- Lower half of a salad spinner's T-handle: the hand pulls a cord with it, and lifts the lid by it when it stands upright.
- Datum: centre of the crosswise barrel on which it tips; the handle lies forward of it.
- An upper half closes on it in the plane of the barrel's axis and will follow its outline.
- Cord: 2 mm, leaves backward from the barrel; its knot is 6.6 mm across.
- Cradle: 5.6 mm below the axis; a stop 5.5 mm behind it.
- Cover's window: 17 mm wide. Pocket floor 9.5 mm down. Pocket room: out to 43 mm from datum at the floor and 53 mm at axis height, within 45 mm of a point 51.5 mm forward.
- Upright: the stem rises through an 8.6 mm notch, and the barrel's ends must catch between two lips 8.4 mm apart.
- Loads: 40 N pull; 0.47 kg lid.
- Wet hands, water gets in. 100,000 a year.

The knot has to be shut inside, so the handle is two shells, welded together. ABS welds well with ultrasound and is stiff enough at 2 mm. This shell carries a 1 mm wide tongue with a 0.3 mm ridge on top; the ridge melts, and the seam closes by its height.

The knot sits in a round pocket of 3.4 mm radius behind a 2.8 mm wide cord slot, too narrow for it to pull through.

For lifting, the stem is 8 mm wide and passes the notch, while the barrel is 16 mm long and cannot. Its ends are flattened to ears. Once the seam has closed, the pair of shells makes them 7.7 mm thick, which leaves 0.35 mm a side between the lips. On this shell the ears' front edges are nearly square, so they hook behind the front lip.

The grip is an arc between 32 and 43 mm radius, 9.2 mm deep in this half, with rounded edges. Its floor has no hole, and the weld shuts its room. 3 mm of solid wall parts that room from the stem's, so a hole there would drain nothing that comes in by the cord slot, and would let water into a room that has no second opening for air.

The handle drains through two 3 mm holes in the stem's floor, 10 and 28 mm forward of the barrel's axis. One alone would get hardly any air, since the knot leaves at most 0.1 mm round itself in its pocket. When the handle stands upright, the stem's water runs out of the lower hole while air comes in at the upper. The last 5 mm, between that hole and the knot, can run out only when the handle lies flat, with both holes underneath. The barrel's water has only the cord slot, which faces down when the handle is upright. The cord leaves 0.4 mm a side there and no second opening lets in air, so that water only seeps out, and some may stay.

The model, in FreeCAD:

```python
"""Handle bottom. Its ears are square, to hook behind the cover's lip."""

import FreeCAD as App
import Part
from FreeCAD import Vector
from math import asin, atan, cos, degrees, radians, sin, tan

WALL = 2
DRAFT = 2
DRAIN_D = 3
DRAINS_AT = 10, 28  # forward of the barrel's axis
BAR_IN = 32
BAR_OUT = 43
BAR_H = 19
BAR_ANGLE = 54
BAR_EDGE = 2.8
STEM_W, STEM_H, STEM_EDGE, BARREL_R, BARREL_L = 8, 10.4, 3.3, 5.5, 16
EAR_H = 8
EAR_FRONT = 3.5
EAR_HOOK, STEP_W, STEP_H, RIDGE_W, RIDGE_H = 0.5, 1, 1, 0.6, 0.3
CORD_HOLE = 2.8


def polar(r, angle):
    return r * cos(radians(angle)), r * sin(radians(angle))


def block(x, y, length, width, root, tip, draft):
    """A rib that drafts from the height root to the height tip."""
    height = abs(tip - root)
    inset = height * tan(radians(draft))
    a, b = length / 2, width / 2
    wedge = Part.makeWedge(-a, 0, -b, inset - b, inset - a, a, height, b, b - inset, a - inset)
    way = 1 if tip > root else -1
    return wedge.rotated(Vector(), Vector(1, 0, 0), way * 90).translated(Vector(x, y, root))


def drafted(plan, root, tip, draft):
    """A solid that drafts from root up to tip, over a plan of arcs that lines join.

    The plan runs counterclockwise. Each arc has a centre, a radius (negative if hollow, 0 at a
    sharp corner) and the angles of its outward normal at the start and the end.
    """
    inset = (tip - root) * tan(radians(draft))
    sides, leans = [], []
    for centre, radius, start, end in plan:
        reach = inset
        if radius == 0 and start < end:  # an outer corner stays square
            reach = inset / cos(radians(end - start) / 2)
            start = end = (start + end) / 2
        ends = [
            (
                centre + Vector(*polar(radius, angle), root),
                centre + Vector(*polar(radius - reach, angle), tip),
            )
            for angle in (start, end)
        ]
        leans += ends
        if start != end and (radius or inset):
            line = Part.makeLine(*ends[0])
            sides.append(line.revolve(centre, Vector(0, 0, end - start), abs(end - start)))

    for (foot, head), (next_foot, next_head) in zip(leans[1::2], leans[2::2] + leans[:1]):
        if (next_foot - foot).Length > 1e-6:
            sides.append(Part.Face(Part.makePolygon([foot, next_foot, next_head, head, foot])))

    caps = []
    for level in (root, tip):
        rim = [
            edge
            for side in sides
            for edge in side.Edges
            if not edge.Degenerated and all(abs(v.Z - level) < 1e-6 for v in edge.Vertexes)
        ]
        caps.append(Part.Face(Part.Wire(Part.sortEdges(rim)[0])))

    skin = Part.makeCompound(sides + caps)
    skin.sewShape()
    return Part.makeSolid(skin)


def top_edges(solid):
    return max(solid.Faces, key=lambda face: face.CenterOfMass.z).Edges


def bar_plan(wall):
    edge = BAR_EDGE + 0.4
    r_out, r_in = BAR_OUT - edge, BAR_IN + edge
    a_out, a_in = [BAR_ANGLE - degrees(asin(edge / r)) for r in (r_out, r_in)]
    return [
        (Vector(), BAR_OUT - wall, -90 - a_out, a_out - 90),
        (Vector(*polar(r_out, a_out - 90)), edge - wall, a_out - 90, BAR_ANGLE),
        (Vector(*polar(r_in, a_in - 90)), edge - wall, BAR_ANGLE, 90 + a_in),
        (Vector(), -(BAR_IN + wall), 90 + a_in, 90 - a_in),
        (Vector(*polar(r_in, -90 - a_in)), edge - wall, 90 - a_in, 180 - BAR_ANGLE),
        (Vector(*polar(r_out, -90 - a_out)), edge - wall, 180 - BAR_ANGLE, 270 - a_out),
    ]


def barrel_body(r, end):
    """A barrel along X with slightly pointed ends and rounded rims."""
    lean = degrees(atan(0.4 / r))
    nx, nz = polar(1, lean)
    x = end - (1 + (r - 1) * nz) / nx
    rim = [polar(1, angle) for angle in (lean, (lean + 90) / 2, 90)]
    right = [Vector(x + dx, 0, -(r - 1 + dz)) for dx, dz in rim]
    left = [Vector(-p.x, 0, p.z) for p in reversed(right)]
    tip_left, tip_right = Vector(-end, 0, 0), Vector(end, 0, 0)
    profile = Part.Wire(
        [
            Part.makeLine(tip_left, tip_right),
            Part.makeLine(tip_right, right[0]),
            Part.Arc(*right).toShape(),
            Part.makeLine(right[-1], left[0]),
            Part.Arc(*left).toShape(),
            Part.makeLine(left[-1], tip_left),
        ]
    )
    return Part.Face(profile).revolve(Vector(), Vector(1, 0, 0), 360)


def handle_half(wall, nose):
    """Bar, stem and barrel above the seam; with a wall, the room inside them. The barrel's ends are flattened to ears."""
    bar = drafted(bar_plan(wall), 0, BAR_H / 2 - wall, DRAFT)
    bar = bar.makeFillet(BAR_EDGE - wall, top_edges(bar))

    length = BAR_IN + 1 - wall
    stem = block(0, -length / 2, STEM_W - 2 * wall, length, 0, STEM_H / 2 - wall, DRAFT)
    stem = stem.makeFillet(
        STEM_EDGE - wall, [edge for edge in top_edges(stem) if edge.BoundBox.XLength < 0.1]
    )

    r, end, front, top = BARREL_R - wall, BARREL_L / 2 - wall, wall - EAR_FRONT, EAR_H / 2 - wall
    outline = [(front, 0), (r, 0), (r, top), (front + 0.1, top), (front, 0)]
    ears = Part.Face(Part.makePolygon([Vector(-end, y, z) for y, z in outline]))
    ears = ears.extrude(Vector(2 * end, 0, 0))
    ears = ears.makeFillet(
        max(nose - wall, 0.3),
        [edge for edge in ears.Edges if all(v.Y < 0 < v.Z for v in edge.Vertexes)],
    )
    return (
        ears.fuse(block(0, r / 2, STEM_W - 2 * wall, r + 1, 0, r + 1, DRAFT))
        .common(barrel_body(r, end))
        .fuse(bar)
        .fuse(stem)
    )


def handle_shell(nose):
    pocket = Part.makeSphere(BARREL_R - WALL - 0.1).rotated(Vector(), Vector(0, 0, 1), 90)
    return (
        handle_half(0, nose)
        .cut(handle_half(WALL, nose))
        .cut(pocket)  # the knot's pocket
    )


def barrel_plan(wall):
    x = BARREL_L / 2 - wall - 1.5
    front, back = wall - EAR_FRONT + 1.5, BARREL_R - wall - 1.5
    return [
        (Vector(x, front, 0), 1.5, -90, 0),
        (Vector(x, back, 0), 1.5, 0, 90),
        (Vector(-x, back, 0), 1.5, 90, 180),
        (Vector(-x, front, 0), 1.5, 180, 270),
    ]


def seam_plan(wall):
    """The barrel with the knot's pocket and the stem."""
    r = BARREL_R - wall - 0.1
    stem, end = STEM_W / 2 - wall, wall - BAR_IN - 1
    brow = degrees(asin((EAR_FRONT - wall) / r))
    neck = degrees(asin(stem / r))
    return barrel_plan(wall) + [
        (Vector(*polar(r, 180 + brow)), 0, 270, 180 + brow),
        (Vector(), r, 180 + brow, 270 - neck),
        (Vector(*polar(r, 270 - neck)), 0, 270 - neck, 180),
        (Vector(-stem, end, 0), 0, 180, 270),
        (Vector(stem, end, 0), 0, 270, 360),
        (Vector(*polar(r, 270 + neck)), 0, 360, 270 + neck),
        (Vector(), r, 270 + neck, 360 - brow),
        (Vector(*polar(r, 360 - brow)), 0, 360 - brow, 270),
    ]


def seam_body(wall, root, tip, draft):
    return Part.makeCompound(
        [drafted(plan, root, tip, draft) for plan in (seam_plan(wall), bar_plan(wall))]
    )


def cord_slot(root, tip):
    """The cord leaves the barrel here, and stays straight while the upright handle lifts the lid."""
    return block(0, BARREL_R, CORD_HOLE, 2 * (BARREL_R - WALL), root, tip, 1)


shell = (
    handle_shell(EAR_HOOK)
    .mirror(Vector(), Vector(0, 0, 1))
    .cut(
        Part.makeBox(
            4 * BAR_OUT, 4 * BAR_OUT, 2 * RIDGE_H, Vector(-2 * BAR_OUT, -2 * BAR_OUT, -RIDGE_H)
        )
    )
)
ridge_root = STEP_H - RIDGE_H
step = seam_body(WALL - STEP_W, -RIDGE_H, ridge_root, 0).cut(
    seam_body(WALL, -RIDGE_H, ridge_root, 0)
)

# this ridge melts in the ultrasonic weld and the seam closes by its height; it stands unmelted
ridge_outer = seam_body(WALL - (STEP_W + RIDGE_W) / 2, ridge_root, STEP_H, 35)
ridge_wall = WALL - (STEP_W - RIDGE_W) / 2
ridge_barrel = drafted(barrel_plan(ridge_wall), ridge_root, STEP_H, -35)
ridge_bar = drafted(bar_plan(ridge_wall), ridge_root, STEP_H, -35)
pocket_r = BARREL_R - ridge_wall - 0.1
ridge_pocket = Part.makeCone(
    pocket_r, pocket_r + RIDGE_H * tan(radians(35)), RIDGE_H, Vector(0, 0, ridge_root)
)

# the room inside the stem's ridge has square corners up to the top
ridge_length = BAR_IN + 1 - ridge_wall
ridge_stem = block(
    0,
    -ridge_length / 2,
    STEM_W - 2 * ridge_wall,
    ridge_length,
    ridge_root,
    STEP_H,
    -35,
)
ridge = ridge_outer.cut([ridge_barrel, ridge_bar, ridge_pocket, ridge_stem])

# through the stem's floor: one hole lets air in while the other drains
drains = [Part.makeCylinder(DRAIN_D / 2, STEM_H, Vector(0, -y, -STEM_H)) for y in DRAINS_AT]

result = (
    shell.fuse(step)
    .fuse(ridge)
    .cut(cord_slot(WALL, -CORD_HOLE / 2))
    .cut(drains)
    .removeSplitter()
)
Part.show(result)
```
